Fine filter for the narrow sides of a pool robot's debris basket. Two per robot, so 200,000 a year.

- It fills a window 96 mm wide and 150 mm high, corners rounded to 3 mm, in a plastic wall 2.5 mm thick.
- Water flows from inside the basket outward. A clogged filter may see 5 kPa.
- The filter medium is given: polyester mesh of 20 µm, 0.3 mm thick.
- On the inside a cage hangs close by. Keep within 6 mm of the wall's inner face.
- It is fitted from inside, without tools, and should come out again for washing or replacement.
- Dirt must not slip past its edge.

Clogged, the panel is pushed outward with 5 kPa x 96 x 150 mm = 72 N. I let that force do the sealing: a flange 2.5 mm wider than the frame, all round, lies against the wall's inner face, and the flow presses it home. Four barbs, two on the upper and two on the lower edge, snap over the outside of the wall and only have to hold the panel when no water flows.

The frame is PP, moulded straight onto the mesh, so there is no glued edge to leak. It is 95.7 x 149.7 mm, 0.15 mm clear a side.

Thin mesh can't span the window alone. Ribs divide it into six bays of 27 x 69 mm. They stand 4.5 mm into the basket, inside the 6 mm allowed, and leave about 11,000 mm² of mesh open.

The flange runs on whole under the barbs, 2.5 mm wide and 1.6 mm thick, so the mould needs slides at the upper and lower edge to form their catching faces. A flange cut away under each barb would save the slides, but not keep the dirt in: each of the four cuts, 15 mm long, would open the 0.15 mm gap round the frame, and the 14 mm barb would leave 0.5 mm of it free at either end, where grains seven times as large as the mesh's 20 µm get out.

The part in CadQuery (millimetres):

```python
"""Short panel."""

import cadquery as cq

WALL = 2.5
WINDOW_Z = (20, 170)
SHORT_WINDOW = 96


def rect(x, y, r):
    """A centred rectangle on XY with rounded corners."""
    return cq.Workplane("XY").placeSketch(cq.Sketch().rect(x, y).vertices().fillet(r))


WINDOW_HIGH = WINDOW_Z[1] - WINDOW_Z[0]
MESH_THICK, PANEL_RIB = 0.3, 4.5


def filter_mesh(width):
    return rect(width - 5, WINDOW_HIGH - 5, 2).extrude(MESH_THICK)


def panel_barbs(width, bays):
    """Their places on a filter panel's upper and lower edge; y points outward."""
    return [
        cq.Location((0, 0, 0), (0, 0, 1), a)
        * cq.Location((s * (width - 7) * (bays - 1) / bays / 2, WINDOW_HIGH / 2 - 0.15, 0))
        for s in (1, -1)
        for a in (0, 180)
    ]


width = SHORT_WINDOW
bays = 3

w, h = width / 2 - 0.15, WINDOW_HIGH / 2 - 0.15
step = (2 * w - 7) / bays

panel = (
    rect(2 * w, 2 * h, 3).extrude(WALL)
    .union(rect(2 * w + 5, 2 * h + 5, 4).extrude(-1.6))
    .union(rect(2 * w - 4.8, 2 * h - 4.8, 2).extrude(-PANEL_RIB, taper=1))
)

bay = rect(step - 2.6, h - 6, 1.5)
for tool in (bay.extrude(WALL), bay.extrude(-PANEL_RIB, taper=-1)):
    panel = panel.cut(
        cq.Workplane("XY")
        .rarray(step, h - 3.5, bays, 2)
        .eachpoint(lambda loc: tool.val().moved(loc))
    )

# a tab at the head of each rib
tab = (
    cq.Workplane("XY")
    .polyline([(-7.5, 0), (-4.5, -9), (4.5, -9), (7.5, 0)])
    .close()
    .extrude(WALL)
    .edges("|Z and <Y")
    .fillet(3)
)
for k in range(bays - 1):
    panel = panel.union(tab.translate(((k - (bays - 2) / 2) * step, h - 4.5, 0)))

# slides form their catching faces, as the flange runs on whole beneath
barb = (
    cq.Workplane("YZ", origin=(0, 0, WALL))
    .polyline([(-1.8, -0.2), (-1.8, 2.4), (-0.5, 2.4), (0.8, 0.6), (0.8, 0.05), (0, 0.05), (0, -0.2)])
    .close()
    .extrude(7, both=True)
)
for place in panel_barbs(width, bays):
    panel = panel.union(cq.Workplane(obj=barb.val().moved(place)))

panel = panel.cut(filter_mesh(width))

result = panel
```
